Design the rear cover of a low indoor robot. It hides the wiring, leaves the units on the rear face usable, and comes off rearward for service. Sizes are from the floor under the robot's middle: x rearward, y across, z up.

- The deck above has its underside at z 137. It is 560 wide, ends at x 375 and has 52 mm corners, which the cover follows.
- The side panels end at x 321.7, flush with the deck's edge.
- Four M3 threads face rearward at x 372, y ±152, z 40 and 112.
- Main switch: 54 across, at y −62, z 96.5. Charging socket: 48 across, at y 62, z 96.5.
- Two sensors, 24 across, at y ±105, z 112.
- A scanner with its bracket, 56 wide, from z 15 to 58, stands out to x 405.
- Nothing may hang below z 15.
- It carries no load but knocks, and is wiped clean.
- 50 a year.

A cover that only takes knocks can be thin sheet: 3 mm 5052, laser-cut flat with all its openings and about 60 mm to spare at each end, then rolled at both corners, trimmed to length and powder-coated. Rolling gives the deck's 52 mm outside radius without a press tool. It leaves the last stretch of a sheet flat, though, and each bend ends only 0.7 mm from the finished edge; the spare length takes that flat, and must be no shorter than the shop's rolls need. The model shows the cover trimmed and still lacks this spare length. The ends stop 0.6 mm short of the side panels, which leaves an even seam. The top edge has the same gap: it lies at z 136.4, 0.6 mm below the deck. At z 137 it would lie hard against the deck's underside, with no room for the powder coat or the frame's tolerance.

The round openings are 1 mm larger than the units in them, so each has 0.5 mm all round. The tightest web, between the switch and its neighbouring sensor, is 5.7 mm wide.

The scanner's opening is 58 mm wide and runs from the lower edge up to z 61. The cover can therefore be drawn off rearward over the scanner and its bracket, which stay in place.

Four countersunk M3 screws hold it, with their heads flush, on the end face where a key reaches them straight from behind.

CAD program (FreeCAD, mm):

```python
"""Tail."""

import FreeCAD as App
import Part
from FreeCAD import Vector

LENGTH = 750
WIDTH = 560
CLEARANCE, DECK_Z, DECK_T = 15, 141, 4
CORNER = 52
SKIN, SEAM = 3, 0.6
JOINT_X = LENGTH / 2 - CORNER - 1  # where end covers and side panels meet
COVER_M, COVER_SCREW_Y, COVER_SCREW_Z = 3, 152, (40, 112)
UNDER_DECK = DECK_Z - DECK_T
SENSOR_Y = 105
SENSOR_Z = 112
SENSOR_D = 24
SWITCH_D = 54
SWITCH_Z = 96.5
SWITCH_Y = -62
INLET_D = 48
SCANNER_W = 56
SCANNER_H = 21
SCANNER_HEAD_H = 18
BRACKET_T = 4
SCANNER_TOP = CLEARANCE + SCANNER_HEAD_H + SCANNER_H
CLEAR = {2.5: 2.9, 3: 3.4, 4: 4.5, 5: 5.5, 6: 6.6, 8: 9}
SUNK_HEAD = 2.24  # times the thread
X = Vector(1, 0, 0)


def rounded_block(start, end, side, radius):
    """A block under the deck, with its two upright edges at the +x end rounded."""
    height = UNDER_DECK - SEAM - CLEARANCE  # a seam is left under the deck
    block = Part.makeBox(end - start, 2 * side, height, Vector(start, -side, CLEARANCE))
    corners = [e for e in block.Edges if e.CenterOfMass.x > end - 0.01 and abs(e.CenterOfMass.y) > side - 0.01]
    return block.makeFillet(radius, corners)


def countersink(places, m, depth):
    """Clearance holes for ISO 10642 screws, as solids to cut."""
    top, hole = SUNK_HEAD * m, CLEAR[m]
    outline = [(0, 0), (top, 0), (hole, (hole - top) / 2), (hole, -depth), (0, -depth), (0, 0)]
    holes = []
    for place in places:
        points = [place + Vector(z, d / 2, 0) for d, z in outline]
        section = Part.Face(Part.makePolygon(points))
        holes.append(section.revolve(place, X, 360))
    return holes


SIDES = (-1, 1)
SENSOR_HOLES = [(s * SENSOR_Y, SENSOR_Z) for s in SIDES]


def cover_screw_places():
    return [Vector(LENGTH / 2, s * COVER_SCREW_Y, z) for s in SIDES for z in COVER_SCREW_Z]


def end_cover(openings):
    """A rolled cover for the +x end; the openings are solids through its end face."""
    start, end, side = JOINT_X + SEAM / 2, LENGTH / 2, WIDTH / 2
    part = rounded_block(start, end, side, CORNER)
    part = part.cut(rounded_block(start, end - SKIN, side - SKIN, CORNER - SKIN))
    for tool in openings + countersink(cover_screw_places(), COVER_M, SKIN):
        part = part.cut(tool)
    return part.removeSplitter()


def round_opening(y, z, diameter):
    return Part.makeCylinder(diameter / 2 + 0.5, SKIN + 2, Vector(LENGTH / 2 - SKIN - 1, y, z), X)


def scanner_opening():
    width, top = SCANNER_W + 2, SCANNER_TOP + BRACKET_T + 3
    block = Part.makeBox(SKIN + 2, width, 2 * top, Vector(LENGTH / 2 - SKIN - 1, -width / 2, -top))
    corners = [e for e in block.Edges if abs(e.CenterOfMass.y) > width / 2 - 0.01 and abs(e.CenterOfMass.z) > top - 0.01]
    return block.makeFillet(2, corners)


openings = [
    round_opening(SWITCH_Y, SWITCH_Z, SWITCH_D),
    round_opening(-SWITCH_Y, SWITCH_Z, INLET_D),
]
openings += [round_opening(y, z, SENSOR_D) for y, z in SENSOR_HOLES]
openings.append(scanner_opening())

result = end_cover(openings)
Part.show(result)
```
